Each driven wheel of a 60 kg indoor robot rides on a slider that moves up and down two 9.9 mm rods. A coil spring, 15.6 mm inside, surrounds each rod between the slider and a steel deck above. We need the piece that ends the upward travel after 4 mm, so that the wheel can prop the robot when someone pushes it sideways. Measured down from the deck's underside, the slider's top, with the 3 mm flange of the bush that stands on it, is at 73 mm with the robot at rest, and a rubber ring 3 mm thick and 14 mm across lies on the rod under the new piece. At worst the whole robot stands on one wheel, which puts about 300 N on each rod's stop. 1,200 are needed a year.

The stop has to fill the height that the travel and the rubber leave: 73 - 4 - 3 = 66 mm. The spring can't do this job, because it still has plenty of travel left at that point.

A plain tube round the rod, inside the spring, needs no fastening. I make it 14 mm outside and 11 mm inside. That leaves 0.8 mm a side to the spring and 0.55 mm to the rod, so it touches neither when it sits centrally, and its outside matches the rubber ring's.

The section is π/4 x (14² - 11²) = 59 mm², so 300 N gives 5 MPa, which is little for acetal. Acetal also slides quietly and without grease if the tube does rub on rod or spring.

Acetal tube is seldom stocked this small and thin-walled, so the part is turned from 16 mm rod in one clamping: drilled to 11 mm, turned to 14 mm and parted off square to length.

The part in CadQuery (millimetres):

```python
"""Stop tube. Inside the spring, it takes the wheel's load at the end of the bump travel.

Its lower end lies on z = 0; its upper end bears on the deck's underside.
"""

import cadquery as cq

BASE_TOP = 226
WHEEL_D = 165
AXLE_Z = WHEEL_D / 2
BUMP = 4
SLIDER_HIGH = 67.5
BUSH_T = 3
BUFFER_T = 3
STOP_TUBE_D = 14
STOP_TUBE_BORE = 11
SPRING_Z = AXLE_Z + SLIDER_HIGH + BUSH_T
SPRING_L = BASE_TOP - SPRING_Z
STOP_TUBE_L = SPRING_L - BUMP - BUFFER_T

result = (
    cq.Workplane("XY")
    .circle(STOP_TUBE_D / 2)
    .circle(STOP_TUBE_BORE / 2)
    .extrude(STOP_TUBE_L)
)
```
